Below the mower's blades a thin aluminium disc turns freely and slides over the turf. Its hub is the job here. Heights are from the blades' plane on the spindle's axis, positive upward.

A stainless 608 bearing (22 × 7 mm) sits on the spindle from −5 to +2 mm. Under it is the spindle's M8 lock nut, 15 mm across its corners, which must stay reachable from below. The disc's flat top lies at −7 mm and has three 4.5 mm holes on a 54 mm circle; it comes off often for cleaning.

The cutting disc spins above: keep below +2 mm inside a radius of 9 mm, below +8 mm out to 30 mm, and below +4 mm out to 38 mm.

The ground pushes up with 80 N at worst, often off centre. At other times the disc's weight hangs from the hub. Water and grit are everywhere. Yearly need: 3,000.

The big load comes from below, so solid metal should meet it. A 2 mm shoulder under the bearing's outer ring passes the ground's push straight into the bearing. Only the light disc hangs the other way, and a circlip in a 23 mm groove above the bearing is enough for that.

The seat is 21.98 mm, a press fit, so the ring can't creep. The shoulder leaves an 18 mm opening round the nut, most of which stands below the hub, where a socket can grip it.

A flange of 66 mm diameter, 7 mm thick, lies flat on the disc and steadies it against off-centre pushes. It has three M4 threads, deep enough to stand frequent removal. Round the bearing a 30 mm boss rises to +5 mm, clear of the cutting disc, with 3.5 mm of wall outside the groove.

It is all round, so I turn it from 6061-T6 bar and tap the threads in a jig.

CAD program (FreeCAD, mm):

```python
"""Glide hub."""

import math
import FreeCAD as App
import Part
from FreeCAD import Vector

GLIDE_BEARING = -5
SEAT_608 = 10.992
CIRCLIP = (23, 1.1)
GLIDE_Z = -7
GLIDE_PCD = 54


def sin(a):
    return math.sin(math.radians(a))


def cos(a):
    return math.cos(math.radians(a))


def circle_of(pcd, count, start=0):
    return [(pcd / 2 * cos(start + 360 * k / count), pcd / 2 * sin(start + 360 * k / count)) for k in range(count)]


def turned(profile):
    """A profile of (radius, z), ready to revolve about Z."""
    points = [Vector(r, 0, z) for r, z in profile]
    return Part.Face(Part.makePolygon(points + points[:1]))


def holes(points, d, depth=12):
    """Holes to cut from the part, square to the XY plane and reaching depth to each side of it."""
    return [Part.makeCylinder(d / 2, 2 * depth, Vector(x, y, -depth)) for x, y in points]


GLIDE_SCREWS = circle_of(GLIDE_PCD, 3, 30)
GLIDE_HUB_OUTSIDE = [(33, GLIDE_Z), (33, GLIDE_Z + 6.5), (32.5, GLIDE_Z + 7), (15, GLIDE_Z + 7), (15, GLIDE_BEARING + 10)]
GLIDE_HUB_INSIDE = [(11.4, GLIDE_BEARING + 10), (SEAT_608, GLIDE_BEARING + 9.6), (SEAT_608, GLIDE_BEARING), (9, GLIDE_BEARING), (9, GLIDE_Z)]

part = turned(GLIDE_HUB_OUTSIDE + GLIDE_HUB_INSIDE).revolve(Vector(0, 0, 0), Vector(0, 0, 1), 360)
part = part.cut(Part.makeCylinder(CIRCLIP[0] / 2, CIRCLIP[1], Vector(0, 0, GLIDE_BEARING + 7)))
part = part.cut(holes(GLIDE_SCREWS, 4))

result = part
Part.show(result)
```
